Needed: the crank of a small single-cylinder steam engine, 200 a year.
- Datum: the shaft's axis. The shaft ends in a Ø2.02 seat, 2.5 mm long.
- A crank pin with a Ø2.02 seat, 2.3 mm long, stands parallel to it at 5.0 mm.
- Both are pressed in for good.
- The piston pushes on the pin with up to 7.7 N, 4.2 mm behind the crank's rear face, at 1,500 rpm.
- The rocking cylinder's foot comes within 10.5 mm of the shaft's axis.
- The front face runs against the end of a brass bearing. Oil and wet steam are present.

The throw and the two seats are given, so what remains is the body round them. A plain disc is the simplest to turn and has no arm to catch the cylinder. At Ø15 it leaves 1.5 mm of brass outside the pin's hole and clears the cylinder's foot by about 3 mm.

It is 2.5 mm thick, the full length of the shaft's seat. Both holes are reamed to Ø2.00, so each seat presses in 0.02 mm tight. The pin's hole is reamed in a jig from the shaft's hole, which keeps the throw right and the two parallel.

The peak torque is 7.7 × 5 = 38.5 N·mm. At only 50 MPa of contact pressure and friction of 0.1, the shaft's seat holds 79 N·mm. The rim is chamfered 0.3 mm on both sides.

The part in CadQuery (millimetres):

```python
"""Engine crank."""

import cadquery as cq

BREAK = 0.3
THROW = 5
PIN_D = 2
CRANK_D, CRANK_T = 15, 2.5

result = (
    cq.Workplane("XY")
    .circle(CRANK_D / 2)
    .extrude(CRANK_T)
    .edges("%CIRCLE")
    .chamfer(BREAK)
    .faces(">Z")
    .workplane(origin=(0, 0, 0))
    .pushPoints([(0, 0), (THROW, 0)])
    .hole(PIN_D)
)
```
